Job: carry three switching strips behind a robot's body and take a foot that steps on them.

Datum: underside of the floor plate, on the centreline at the drive axle; x forward.

- Floor plate: M6 threads at x = -330, y = ±158 and x = -302, y = ±168. Its edge slants there, from x = -365 at y = ±131 to x = -329 at y = ±181.
- Castors: 60 mm square plates centred at x = -337, y = ±98, under the floor plate; their wheels sweep a 49 mm radius, 20 mm below it and lower.
- Doors: lower edge 17 mm up at x = -413.
- Strips: one across the rear, one on each rear corner. Each is 138 long, 24 high and 12 thick, with M3 screws 100 apart and a lead outlet of 7.8 mm at the back.
- Room: nothing beyond x = -560.

Load: 200 N down anywhere on the rear edge. Indoors, scuffed by shoes. 40 a year.

The foot decides the material. With 200 N on the outer face of a corner strip, at its rear end, the nearer arm takes 76%. The lever from its bolt is 145 mm, and the section beside the bolt hole is 43.4 x 3.04 mm: 152 × 145/67 = about 330 MPa. Mild steel would yield; S355 holds, with 7% in hand.

The part is one laser blank. Two arms, 50 mm wide, bolt under the floor plate; their inner edges pass the castor plates by 3 mm. The middle is hollowed out behind the castor plates, which saves weight; the wheels swing below the sheet.

Behind the floor plate the sheet rises by 7° and passes under the doors. The bend is at x = -366, because the floor plate reaches x = -365 at the arms' inner edges; from a bend 4 mm further forward, the sheet would run 0.3 mm into it. Three edges are folded down into lips for the strips, which also stiffen the narrow corners. Each lip has M3 threads and an 8 mm hole for the lead. That hole begins 2 mm from the fold, which would pull it out of round, so it is drilled after folding. All folds have a 6 mm inside radius, two sheet thicknesses, to spare the strong steel.

Paint covers it after chamfering.

CAD program (FreeCAD, mm):

```python
"""Rear bumper, drawn with its rear sheet level and its arms sloping.

The origin lies on the centreline, on the sheet's underside at the bend. BUMPER places the part on the robot, with x from the drive axle and z from the ground.
"""

import FreeCAD as App
import Part
from FreeCAD import Vector
from math import cos, radians, sin

HEAVY = 3.04
SIDES = (-1, 1)
CLEAR = {2: 2.4, 2.5: 2.9, 3: 3.4, 4: 4.5, 5: 5.5, 6: 6.6, 8: 9}
FLOOR_Z = 70
LIP = 15
LIP_HOLE = (8, -3)
STRIP_H = 24
STEEL_BEND = 6  # inside radius of the folds
STRIP_SCREWS = 100
BUMPER_BEND_X, BUMPER_RISE, BUMPER_ARM = -366, 7, 76  # bent behind the floor plate, which reaches -365 at the arms
BUMPER_EDGE, BUMPER_HOLLOW = [(-93, 69), (-9, 181), (0, 181)], [(0, 131), (-14, 131), (-71, 58)]  # from its bend
BUMPER_BOLTS = [(-330, 158), (-302, 168)]
UP = Vector(0, 0, 1)


def pair(size, middle=0):
    return (middle - size / 2, middle + size / 2)


def both(points):
    return [(x, side * y) for side in SIDES for x, y in points]


def mirrored(half):
    """An outline or a line from its left half."""
    return [(x, y) for x, y in half if y] + [(x, -y) for x, y in half[::-1] if y]


def polar(r, angle, centre=(0, 0)):
    return (centre[0] + r * cos(radians(angle)), centre[1] + r * sin(radians(angle)))


def lips(edge):
    """The three edges of a bumper plate that are folded down, with the metal on their left."""
    corners = [Vector(x, y, 0) for x, y in [edge[1], edge[0], *[(x, -y) for x, y in edge[:2]]]]
    return list(zip(corners, corners[1:]))


BUMPER = (
    App.Placement(Vector(BUMPER_BEND_X, 0, FLOOR_Z + STEEL_BEND), App.Rotation(Vector(0, 1, 0), BUMPER_RISE))
    * App.Placement(Vector(0, 0, -STEEL_BEND - HEAVY), App.Rotation())
)


def flange(a, b, t, angle, length, radius):
    """Folds a flange onto the edge from a to b of a sheet's underside. The metal lies left of the edge; a positive angle folds up."""
    run = b - a
    out = run.cross(UP).normalize()
    middle, start = ((0, radius + t), -90) if angle > 0 else ((0, -radius), 90)
    inner, outer = ([polar(r, start + angle * share, middle) for share in (0, 0.5, 1)] for r in (radius, radius + t))
    if angle > 0:
        ends = [inner[2], polar(length, angle, inner[2]), polar(length, angle, outer[2]), outer[2]]
    else:
        ends = [inner[2], polar(length, angle, inner[2]), polar(length, angle, outer[2]), outer[2]]

    def place(points):
        return [a + out * x + UP * z for x, z in points]

    section = Part.Wire([
        Part.Arc(*place(inner)).toShape(),
        *Part.makePolygon(place(ends)).Edges,
        Part.Arc(*place(outer[::-1])).toShape(),
        Part.makeLine(*place([outer[0], inner[0]])),
    ])
    return Part.Face(section).extrude(run)


# sheet, with the hollow's inner corners rounded
points = [Vector(x, y, 0) for x, y in mirrored(BUMPER_EDGE + BUMPER_HOLLOW)]
sheet = Part.Face(Part.makePolygon(points + points[:1])).extrude(Vector(0, 0, HEAVY))
corner_x = BUMPER_HOLLOW[2][0]
corners = [e for e in sheet.Edges if abs(e.CenterOfMass.x - corner_x) < 0.01 and abs(e.BoundBox.ZLength - HEAVY) < 0.01]
sheet = sheet.makeFillet(20, corners)

flanges, holes = [], []
for a, b in lips(BUMPER_EDGE):
    run = (b - a).normalize()
    out = run.cross(UP)
    flanges.append(flange(a + run * 2, b - run * 2, HEAVY, -90, LIP, STEEL_BEND))
    middle = (a + b) * 0.5 + out * (STEEL_BEND + HEAVY + 1) + UP * (HEAVY - STRIP_H / 2 + LIP_HOLE[1])
    holes.append(Part.makeCylinder(LIP_HOLE[0] / 2, HEAVY + 2, middle, out * -1))  # a strip's plug passes
    for x in pair(STRIP_SCREWS):
        holes.append(Part.makeCylinder(3 / 2, HEAVY + 2, middle + run * x, out * -1))

outer, inner = BUMPER_EDGE[-1][1], BUMPER_HOLLOW[0][1]
for y0, y1 in ((inner, outer), (-outer, -inner)):  # arms under the floor plate
    flanges.append(flange(Vector(0, y0, 0), Vector(0, y1, 0), HEAVY, BUMPER_RISE, BUMPER_ARM, STEEL_BEND))

to_part = BUMPER.inverse()
down = to_part.Rotation.multVec(Vector(0, 0, -1))
for x, y in both(BUMPER_BOLTS):
    holes.append(Part.makeCylinder(CLEAR[6] / 2, HEAVY + 2, to_part.multVec(Vector(x, y, FLOOR_Z + 1)), down))

bumper = sheet.multiFuse(flanges).removeSplitter().cut(holes)

result = bumper
Part.show(result)
```
